When a pool robot's pump stops, this flap must shut the inlet of its dirt cartridge. The inlet is a level slot of 148 x 14 mm, with water coming up through it at about 7.5 m³/h. Measured from the slot's centre, three bosses for 3 mm screws stand 9.9 mm to one side, in the middle and 60 mm either way. Filter panels stand 13.2 mm to both sides, and the flap must swing up about 70 degrees between them. It works in chlorinated water among leaves and grit, and 40,000 are needed a year.

A hinge with a pin would jam with grit, so the flap is its own hinge: a strip of 1 mm EPDM sheet, screwed down along one edge. At that thickness the flow can bend it up, and it falls back when the flow stops.

The strip is 152 x 23 mm. It overlaps the slot by 2 mm at the ends and 3 mm at the free edge, enough to seal without rubbing on the panels. On the fixed side it runs to 13 mm, which leaves material round the screws.

Three 3.2 mm holes fit the screws, and the corners are rounded to 3 mm so they don't start to tear. A flat part with no moulded features needs only a steel-rule die.

CAD program (build123d, mm):

```python
"""Intake flap. The slot's centre is at x = INTAKE_X, y = 0; the screws lie toward +y, and the underside, z = 0, rests on the slot's rim."""

import math
from functools import cache
from build123d import *

RIB_DRAFT = 0.6
INTAKE_X = -36
INTAKE_L = 152
FLAP_T = 1.0
FLAP_HOLE = 3.2
FLAP_SCREWS = [(INTAKE_X + dx, 9.9) for dx in (-60, 0, 60)]
PLAN = Plane.XY
CUT = Mode.SUBTRACT


def slope(degrees):
    return math.tan(math.radians(degrees))


def sketch(corners, plane=PLAN, at=0.0):
    """A face through corners (u, v) or (u, v, radius), on the plane moved by at."""
    points, ends, edges = [Vector(c[0], c[1]) for c in corners], [], []
    for k, (corner, point) in enumerate(zip(corners, points)):
        radius = corner[2] if len(corner) > 2 else 0
        back, on = (points[k - 1] - point).normalized(), (points[(k + 1) % len(points)] - point).normalized()
        half = math.acos(max(-1, min(1, back.dot(on)))) / 2
        if radius:
            run = radius / math.tan(half)
            ends.append((point + back * run, point + (back + on).normalized() * radius * (1 / math.sin(half) - 1), point + on * run))
        else:
            ends.append((point,))
    for here, there in zip(ends, ends[1:] + ends[:1]):
        if len(here) == 3:
            edges.append(Edge.make_three_point_arc(*here))
        if (there[0] - here[-1]).length > 1e-4:
            edges.append(Edge.make_line(here[-1], there[0]))
    return Face(Wire(edges)).moved(plane.offset(at).location)


def span(u0, u1, v0, v1, radius=0):
    return [(u0, v0, radius), (u1, v0, radius), (u1, v1, radius), (u0, v1, radius)]


def peg(d, plane, u, v, start, end, draft=RIB_DRAFT):
    """A boss or core pin, d across at start and drawn in toward end."""
    base = Plane(plane.from_local_coords((u, v, start)), x_dir=plane.x_dir, z_dir=plane.z_dir * math.copysign(1, end - start))
    length = abs(end - start)
    return Solid.make_cone(d / 2, d / 2 - length * slope(draft), length, base) if draft else Solid.make_cylinder(d / 2, length, base)


@cache
def make_intake_flap():
    with BuildPart() as flap:
        extrude(sketch(span(INTAKE_X - INTAKE_L / 2, INTAKE_X + INTAKE_L / 2, -10, 13, 3)), FLAP_T)
        add([peg(FLAP_HOLE, PLAN, x, y, 0, 2, 0) for x, y in FLAP_SCREWS], mode=CUT)
    return flap.part


result = make_intake_flap()
```
